Each main pivot of a concrete screed turns on a 20 mm pin held in a fork, and this piece must stop the pin from turning in the fork or sliding out. The pin has a slot cut across one side, 4.4 mm wide, with its flat floor 7 mm from the pin's axis. The slot begins 0.2 mm below the fork's outer face. Two M6 tapped holes in that face lie 16 mm from the axis on the slot's side, 28 mm apart. A dry bush can drag the pin round with about 5.6 N m. The pivots are splashed with cement and hosed down, and must come apart for service with hand tools. Make 900 a year.

A flat plate lying in the slot does both jobs: its edge stops rotation and its faces stop the pin from sliding. It is 4 mm thick in a 4.4 slot, so it drops in without fitting and the pin can move only 0.4 mm.

The inner edge stands 7.1 mm from the axis, 0.1 clear of the slot's floor, and reaches about 2.9 mm into the pin. A turning pin bears at the end of its flat, some 7 mm off centre, so 5.6 N m gives about 800 N. Two M6 screws hold that easily.

The outline is 18 x 44 mm with 4 mm corners, enough to surround the two 6.6 mm holes. It is laser-cut from S355 and needs no machining. Tumbling takes off the sharp edges, and zinc plating protects it without the thickness of a paint coat in the slot.

CAD program (CadQuery, mm):

```python
"""Pin keeper. Lies in the pin's slot: the pin can neither turn in its fork nor leave it."""

import cadquery as cq

KEEPER_EDGE = 7
KEEPER_L = 44
KEEPER_W = 18
KEEPER_T = 4
KEEPER_OUT = 16
KEEPER_PITCH = 28
KEEPER_SCREWS = [(KEEPER_OUT, s * KEEPER_PITCH / 2) for s in (-1, 1)]

result = (
    cq.Workplane("XY")
    .center(KEEPER_EDGE + KEEPER_W / 2 + 0.1, 0)
    .rect(KEEPER_W, KEEPER_L)
    .extrude(KEEPER_T)
    .edges("|Z")
    .fillet(4)
    .faces(">Z")
    .workplane(origin=(0, 0, KEEPER_T))
    .pushPoints(KEEPER_SCREWS)
    .hole(6.6)
)
```
